- Turns a lifting belt round at the top of a mast, 3.1 m up. It passes on no torque.
- Belt: toothed, 50 mm wide, steel-corded. It wraps half the pulley with its toothed side inward; the tooth tips must run at a radius of 73 mm and the belt's back at 77.5 mm.
- Two sealed ball bearings, 40 x 80 x 18 mm, side by side and centred under the belt, on a fixed axle.
- The head's cheeks are 100 mm apart inside.
- Load up to 11 kN, 250 rpm, stopping and reversing all day.
- Mass at the mast's top makes it sway. 40 a year.

Since no torque passes, the rim needs no teeth: the belt's tooth tips run on a smooth face 146 mm in diameter. That turns a gear-cutting job into plain turning. Flanges of 160 mm stand 2.5 mm above the belt's back, and the 54 mm between them leaves the belt 2 mm of play on each side.

The body is 62 mm wide. Inside, a 13 mm lip with a 70 mm bore stops the outer rings; the 80 mm seat holds both bearings, and a groove behind them takes a circlip. The pair sits exactly under the belt's middle, so each bearing carries 5.5 kN.

Aluminium 6061 keeps mass off the mast's top. Six 16 mm holes on a 57 mm radius take out another 0.2 kg, and leave 7 mm of metal to the circlip's groove and 8 mm to the rim.

The part in CadQuery (millimetres):

```python
"""Head pulley."""

import cadquery as cq

LEAD_IN = 0.5
PULLEY_W = 62
PULLEY_FLANGE = 160
BELT_TIP = 73
PULLEY_HOLE, PULLEY_HOLES_R = 16, 57

FLANGE_R, FLANGE_T = PULLEY_FLANGE / 2, 4
SHOULDER_R, SHOULDER_T = 70 / 2, 13
SEAT_R = 80 / 2
GROOVE_R, GROOVE_Z, GROOVE_W = 83.5 / 2, 13 + 36, 2.65

# (radius, z) up the outside, then down the bore, with a lead-in on each edge but a groove's
section = [
    (FLANGE_R - LEAD_IN, 0),
    (FLANGE_R, LEAD_IN),
    (FLANGE_R, FLANGE_T),
    (BELT_TIP, FLANGE_T),
    (BELT_TIP, PULLEY_W - FLANGE_T),
    (FLANGE_R, PULLEY_W - FLANGE_T),
    (FLANGE_R, PULLEY_W - LEAD_IN),
    (FLANGE_R - LEAD_IN, PULLEY_W),
    (SEAT_R + LEAD_IN, PULLEY_W),
    (SEAT_R, PULLEY_W - LEAD_IN),
    (SEAT_R, GROOVE_Z + GROOVE_W),
    (GROOVE_R, GROOVE_Z + GROOVE_W),
    (GROOVE_R, GROOVE_Z),
    (SEAT_R, GROOVE_Z),
    (SEAT_R, SHOULDER_T),
    (SHOULDER_R + LEAD_IN, SHOULDER_T),
    (SHOULDER_R, SHOULDER_T - LEAD_IN),
    (SHOULDER_R, LEAD_IN),
    (SHOULDER_R + LEAD_IN, 0),
]

pulley = cq.Workplane("XZ").polyline(section).close().revolve(360, (0, 0), (0, 1))

holes = (
    cq.Workplane("XY")
    .polarArray(PULLEY_HOLES_R, 30, 360, 6)
    .circle(PULLEY_HOLE / 2)
    .extrude(PULLEY_W)
)

result = pulley.cut(holes)
```
